- Carries the free side of a robot hand's pitch axis. The driven side has a bearing that alone locates the hand along the axis.
- Datum: pitch axis at the hand yoke's seat face; x outward along the axis, z toward the hand, mm.
- Bearing: outside 63.5, width 6.35, from x 0 to 6.35. The wrist drive's end, 44 across, stands through it to x 9.5.
- Yoke seat at x 0: z 51 to 67, y ±15. M4 threads at z 58, y ±9; 3 mm dowels at z 64, y ±5; a 6 mm cable hole at z 58, y 0. Past z 69 the yoke stands out to x 1.
- Outside, a cable cover needs M2.5 threads at z 44, y ±14.5.
- Force along z at the bearing: 110 N held, 440 N peak.
- 400 a year, indoors.

A bearing seat and a bolted foot on the same face suggest a flat, tapered plate. It is milled from 6061-T6 in two set-ups; the seat and the dowel holes come from one of them. The dowels are 10 mm apart and have 0.02 mm of play, so by themselves they let the axis, 64 mm away, stray 0.02 / 10 × 64 = 0.13 mm to either side. The screws are therefore tightened only when the bearing is in its seat and has set the plate true.

The plate is 8 mm thick. The seat is 6.85 mm deep, 0.5 mm more than the bearing, so the outer ring floats and can't fight the locating bearing. A lip 2 mm wide and 1.15 mm thick keeps the ring in. Inside it a 59.5 mm hole lets the drive's end and the leads through.

The big end is 68 mm across, which leaves 2.25 mm round the bearing. The direct stress there at peak is 440 N / (2 × 20 mm²) = 11 MPa.

Toward the hand the plate narrows to a 36 mm end round the screws, dowels and cable hole. M4 × 16 screws keep 8 mm of thread in the yoke.

The model, in CadQuery:

```python
"""Yoke cheek. The brief's x 0, the yoke's seat face, lies at x -35 here, and outward is -x; y 0 and z 0 are on the pitch axis."""

import math
import cadquery as cq

CLEARANCE = {2.2: 2.6, 2.5: 2.9, 2.9: 3.4, 3: 3.4, 4: 4.5, 5: 5.5, 6: 6.6, 8: 9, 10: 11}
LEAD_IN = 0.4  # chamfer on every seat, spigot and shaft end
PRESS = 0.02  # added to the dowel holes here, as play on the diameter

WRIST_R = 33
CHEEK_X = -35
CHEEK_T = 8
CHEEK_SCREW_Z = 58
CHEEK_BEARING = (50.8, 63.5, 6.35)  # 2 inch thin section
CHEEK_FLOAT = 0.5  # the driven side's bearing alone locates the hand along the pitch axis
CHEEK_PORT_D = 6
CHEEK_SCREWS = [(y, CHEEK_SCREW_Z) for y in (-9, 9)]
CHEEK_DOWELS = [(y, CHEEK_SCREW_Z + 6) for y in (-5, 5)]
CHEEK_COVER_SCREWS = [(y, 44) for y in (-14.5, 14.5)]


def lever(span, da, db, low, high):
    """Two circles and the tangents between them."""
    ra, rb = da / 2, db / 2
    c = (ra - rb) / span
    s = math.sqrt(1 - c**2)
    return (
        cq.Workplane("YZ", origin=(low, 0, 0))
        .moveTo(-ra * s, ra * c)
        .threePointArc((0, -ra), (ra * s, ra * c))
        .lineTo(rb * s, span + rb * c)
        .threePointArc((0, span + rb), (-rb * s, span + rb * c))
        .close()
        .extrude(high - low)
    )


seat = cq.Workplane("YZ", origin=(CHEEK_X, 0, 0))

cheek = (
    lever(50, 2 * WRIST_R + 2, 36, CHEEK_X - CHEEK_T, CHEEK_X)
    .copyWorkplane(seat)
    .cboreHole(CHEEK_BEARING[1] - 4, CHEEK_BEARING[1], CHEEK_BEARING[2] + CHEEK_FLOAT)
)
# the bearing bore lies between the two end arcs in radius
cheek = cheek.faces(">X").edges(cq.selectors.RadiusNthSelector(1)).chamfer(LEAD_IN)

cheek = (
    cheek.copyWorkplane(seat)
    .pushPoints([(0, CHEEK_SCREW_Z)])
    .hole(CHEEK_PORT_D)
    .copyWorkplane(seat)
    .pushPoints(CHEEK_DOWELS)
    .hole(3 + PRESS)
    .copyWorkplane(seat)
    .pushPoints(CHEEK_SCREWS)
    .hole(CLEARANCE[4])
    .copyWorkplane(seat)
    .pushPoints(CHEEK_COVER_SCREWS)
    .hole(2.5)
)

result = cheek
```
